The spindle of a bench router hangs in front of its vertical slide, on a shelf between two side pieces. Design the right-hand one, 50 a year.

Datum: the slide plate's front face at mid-height; forward and down are positive.

- Slide plate: 76 mm high at the side pieces (a tab between them rises 14 mm more, and doesn't count for the datum), 6 mm thick, with countersunk M4 holes at 0 and ±28, 44 mm right of centre.
- Shelf: 8 mm thick, top at 114 down, 18 to 116 forward. Its right edge is 41 mm from centre, with M4 threads at 31, 67 and 103 forward, 118 down.
- Spindle axis: 65 forward; its body is 62 mm wide.

The pair carries 100 N sideways at the cutter's tip, 174 down. A stalled plunge pushes the spindle up with 2,820 N.

Less than 5 mm forward, the carriage's floor comes up to 55 down. Users like to hang a hose or lamp here.

A flat plate on edge is stiff against the plunge. It is 6 mm S235, laser-cut, with its edge threads drilled in a jig.

The rear edge covers the slide plate's full 76 mm. Three M4 threads, 7.5 mm deep, go into that edge. In a stalled plunge each cheek takes 1,410 N x 65 mm = 92 N m. That is 16 MPa in the 76 mm high plate, and about 1 kN in the most loaded screw.

From there the plate steps forward and down to the shelf. Its lower part begins 18 mm forward, so it passes in front of the carriage's floor; the step's inner corner has a 16 mm radius. The toe reaches 116 mm forward, as far as the shelf, under a sloping edge.

Three countersunk holes on the outside take the shelf's screws flush. Inside, the plate is 10 mm clear of the spindle. A row of five 3 mm holes and four of 5 mm are left for attachments.

The model, in FreeCAD:

```python
"""Right cheek. x runs rearward, y up, and z outward from the inside face.

The brief's datum is at x = -31, y = 0; x = 0 is the axis of the ball screw behind the slide plate.
"""

import FreeCAD as App
import Part
from FreeCAD import Vector

LEFT = Vector(-1, 0, 0)
DOWN = Vector(0, 0, -1)
PITCH = {3: 0.5, 4: 0.7, 5: 0.8, 6: 1, 8: 1.25, 12: 1, 16: 1}  # M12 and M16 are fine threads
TAP_DRILL = {3: 2.5, 4: 3.3, 5: 4.2, 6: 5, 8: 6.8, 16: 15}
CLEAR = {3: 3.4, 4: 4.5, 5: 5.5, 8: 9}
SUNK_HEAD = {4: (8.96, 2.5), 5: (11.2, 3)}
NUT_12_BASE = 25  # the housing of an SFU flanged nut
SLIDE_H = 76
SLIDE_T = 6
SLIDE_FRONT = -NUT_12_BASE - SLIDE_T
CHEEK_T = 6
CHEEK_FRONT = -108
CHEEK_TOE = -147
CHEEK_HEEL = -49
CHEEK_LOW = -124
GUSSET = (-91, -56)
CHEEK_SCREW_ZS, SHELF_SCREW_YS = (-28, 0, 28), (-134, -98, -62)
CHEEK_ROW = [(-99, 19 - 13 * i) for i in range(5)]  # spare holes for attachments
CHEEK_SPOTS = [(-68, 23), (-41, -9), (-68, -99), (-127, -102)]
SHELF_TOP, SHELF_T = -114, 8
SHELF_BOLTS = [(y, SHELF_TOP - SHELF_T / 2) for y in SHELF_SCREW_YS]


def plate_holes(spots, thick, d, sink=0):
    """Cutters for holes through a plate that lies on z = 0, perhaps countersunk from the top."""
    cutters = []
    for x, y in spots:
        at = Vector(x, y, thick)
        cutters.append(Part.makeCylinder(d / 2, thick, at, DOWN))
        if sink:
            cutters.append(Part.makeCone(sink / 2, d / 2, (sink - d) / 2, at, DOWN))
    return cutters


def tapped_hole(at, along, d, depth):
    """Cutters for a blind thread, which is drilled three pitches deeper and keeps its drill's end."""
    core = TAP_DRILL[d] / 2
    drill_depth = depth + 3 * PITCH[d]
    return [Part.makeCylinder(d / 2, depth, at, along),
            Part.makeCylinder(core, drill_depth, at, along),
            Part.makeCone(core, 0, 0.6 * core, at + along * drill_depth, along)]


# (x, y) or (x, y, corner radius)
CHEEK_OUTLINE = [(CHEEK_TOE, CHEEK_LOW), (CHEEK_HEEL, CHEEK_LOW), (CHEEK_HEEL, -SLIDE_H / 2, 16), (SLIDE_FRONT, -SLIDE_H / 2),
                 (SLIDE_FRONT, SLIDE_H / 2), (CHEEK_FRONT, SLIDE_H / 2, 8), (CHEEK_FRONT, GUSSET[1]), (CHEEK_TOE, GUSSET[0])]

points = [Vector(c[0], c[1], 0) for c in CHEEK_OUTLINE]
part = Part.Face(Part.makePolygon(points + points[:1])).extrude(Vector(0, 0, CHEEK_T))
for x, y, radius in (c for c in CHEEK_OUTLINE if len(c) == 3):
    middle = Vector(x, y, CHEEK_T / 2)
    part = part.makeFillet(radius, [e for e in part.Edges if e.CenterOfMass.distanceToPoint(middle) < 0.01])

cutters = plate_holes(CHEEK_ROW, CHEEK_T, 3) + plate_holes(CHEEK_SPOTS, CHEEK_T, 5)
for z in CHEEK_SCREW_ZS:
    cutters += tapped_hole(Vector(SLIDE_FRONT, z, CHEEK_T / 2), LEFT, 4, 7.5)
cutters += plate_holes(SHELF_BOLTS, CHEEK_T, CLEAR[4], sink=SUNK_HEAD[4][0])

result = part.cut(cutters)
Part.show(result)
```
